The lifting deck of a transport robot has two lengthwise ribs, 20 mm square, whose inner faces are 321 mm apart. They need a tie near each end, 400 ties a year. The tie is welded to both ribs and to the underside of an 8 mm aluminium plate that lies on them. That plate has a solid strip here, which runs from 299 to 336 mm from the deck's middle. A fixed hood rises next to it, with its end face at 296 mm, and the deck moves up and down past it. Nothing may hang lower than the ribs. A trolley's frame can press on the middle of the tie with 1.25 kN.

A plain length of 6061 flat bar, 30 × 20 mm, does the job: sawn to 321 mm, with no holes and no machining. It welds to the deck's other aluminium.

Laid flat, it is as deep as the ribs, so the undersides are level. As a beam on the two ribs it sees 1.25 kN × 321 mm / 4 = 100 Nm. Its section modulus is 30 × 20² / 6 = 2,000 mm³, which gives 50 MPa even without help from the plate above. That is low enough to allow for the metal softened by welding.

The width of 30 mm fits on the 37 mm strip and leaves a ledge on each side for the weld. With its inner edge at 301 mm, the bar passes the hood with 5 mm to spare.

The model, in FreeCAD:

```python
"""End rib."""

import FreeCAD as App
import Part
from FreeCAD import Vector

WALL_X = 128
BEARING_WIDE = 14
SPACER_LONG = 4.5
CRANK_X = WALL_X + BEARING_WIDE + SPACER_LONG
CRANK_THICK = 16
FOOT_WIDE = 12
FOOT_GAP = 2
LIFT_X = CRANK_X + CRANK_THICK + FOOT_GAP + FOOT_WIDE / 2
RIB = 20
CROSS_RIB_WIDE = 30
END_RIB_X = LIFT_X - RIB / 2


def make_end_rib():
    """It ties the lengthwise ribs together, close to the hood's end. Drawn about its own middle, which lies 316 mm from the deck's middle; x runs from rib to rib, z up."""
    return Part.makeBox(
        2 * END_RIB_X,
        CROSS_RIB_WIDE,
        RIB,
        Vector(-END_RIB_X, -CROSS_RIB_WIDE / 2, -RIB / 2),
    )


result = make_end_rib()
Part.show(result)
```
